When a 230 t shaft machine is hoisted, a rope sheave on the tip of each of its five legs takes a fifth of the weight. This part joins the sheave's two cheeks to the leg. Datum: the leg's centre line.
- The leg's top is a plate 30 mm thick and 620 mm wide. The leg's upright sides stand under its edges, centred 295 mm out.
- The cheeks are 60 mm thick and 620 mm long, with inner faces 90 mm from the centre line.
- Upward pull: 450 kN, shared by both cheeks.
- Along the leg there is room for 690 mm.
- Everything may be welded; it is under water for weeks.
- Quantity: five a year.

The cheeks stand 120 mm from the centre line and the leg's sides 295 mm, so the pull has to cross 175 mm of plate in bending. Each cheek brings 225 kN, which makes 39 kN m.

The leg's own 30 mm top plate would see about 425 MPa over a 620 mm length, and S355 yields before that. A second plate of 60 mm brings it down to 106 MPa even when it works alone.

It is 620 mm square. One way it covers the leg's full width, so its edge welds lie over the upright sides. The other way it matches the cheeks' length. It is torch-cut, with no holes, and the cheeks are welded on top.

Its edges are flush with those of the leg's top plate, which leaves no ledge for a fillet. Left square, they would give the welds that carry the whole pull no groove either. The lower edge is therefore bevelled along both of the leg's sides, 15 mm at 45 degrees. Filled, each groove carries its 225 kN over 620 x 15 mm, at a mean of 24 MPa. Fillets across the other two edges close the joint to the water.

CAD program (OpenSCAD, mm):

```openscad
// Block base.

$fn = 96;

LUG_T = 60;
TIP_HALF = 310;
BLOCK_BASE = 620;
BEVEL = 15;  // at 45 degrees, for the welds over the leg's sides

module block_base() {
    rotate([90, 0, 90])
        linear_extrude(height = BLOCK_BASE, center = true)
            polygon([
                [-TIP_HALF + BEVEL, 0],  // the two lower edges along the leg
                [TIP_HALF - BEVEL, 0],
                [TIP_HALF, BEVEL],
                [TIP_HALF, LUG_T],
                [-TIP_HALF, LUG_T],
                [-TIP_HALF, BEVEL]
            ]);
}

block_base();
```
